A removable camera panel on a robot's front has to keep out hose water, dust and ammonia, and this seal lies behind it. The flat panel is 336 mm wide at the bottom, 450 at the top and 95.6 high, and faces a frame with a 16 mm wide land along its whole edge. Six sleeves of 6 mm diameter hold panel and frame 3 mm apart; from the middle of the bottom edge they sit at 0 and ±164 mm across and 7.3 up, and at 0 and ±213 across and 88.3 up. Twenty a year are needed.

The gap is fixed at 3 mm, but the sleeves are up to 213 mm apart and the panel can bow between them. A thick, soft seal copes with that. I use closed-cell EPDM sponge, 5 mm thick, which the panel squeezes by 40%. It takes up hardly any water and stands ammonia.

The ring follows the panel's outline and is 14 mm wide, 2 less than the land, so its inner edge stays supported. Six 5.8 mm holes grip the 6 mm sleeves, so that seal and sleeves go on as one piece.

It is laser-cut flat from sheet. Twenty a year don't pay for a cutting die.

The model, in CadQuery:

```python
"""Face gasket, unsqueezed and in its place on the robot.

x points forward from the middle of the robot's body, y left, and z up from the floor.
The panel leans back 15.8 degrees, so its height of 95.6 is 92 in z.
"""

import math
import cadquery as cq

SHELL = 3
RIM_U = 267
NOSE_U = 308
NOSE_Z = 352
RIM_Z = 497
FRAME_LAND = 16
FACE_GASKET = 5
LIMITERS = {3: 6, 4: 8}  # rings in the gaskets, which the screws clamp on
FACE_Z, FACE_Y = (372, 464), (168, 225)
FACE_SCREWS = [(k * y, z) for y, z in ((164, 379), (213, 457)) for k in (-1, 0, 1)]


def between(value, ends, values):
    return values[0] + (values[1] - values[0]) * (value - ends[0]) / (ends[1] - ends[0])


def up_panel(z):
    """Distance up the leaning panel from the nose to a height z."""
    rise = RIM_Z - NOSE_Z
    return (z - NOSE_Z) * math.hypot(NOSE_U - RIM_U, rise) / rise


def face_outline(grow, r=3):
    """An outline with rounded corners, symmetric about the panel's middle."""
    low, high = FACE_Z[0] - grow * 0.96, FACE_Z[1] + grow * 0.96
    (y0, v0), (y1, v1) = [(between(z, FACE_Z, FACE_Y) + grow * 1.16, up_panel(z)) for z in (low, high)]
    return (
        cq.Sketch()
        .polygon([(y0, v0), (y1, v1), (-y1, v1), (-y0, v0), (y0, v0)])
        .vertices()
        .fillet(r)
    )


# The panel's plane: local x runs left, local y up the panel, and the normal points out
panel = cq.Workplane(
    cq.Plane(
        origin=(NOSE_U, 0, NOSE_Z),
        xDir=(0, 1, 0),
        normal=(RIM_Z - NOSE_Z, 0, NOSE_U - RIM_U),
    )
).workplane(offset=-(SHELL + FACE_GASKET) / 2)

opening = panel.placeSketch(face_outline(-FRAME_LAND + 2)).extrude(FACE_GASKET)
screw_holes = (
    panel.pushPoints([(y, up_panel(z)) for y, z in FACE_SCREWS])
    .circle((LIMITERS[3] - 0.2) / 2)
    .extrude(FACE_GASKET)
)

result = (
    panel.placeSketch(face_outline(0))
    .extrude(FACE_GASKET)
    .cut(opening)
    .cut(screw_holes)
)
```
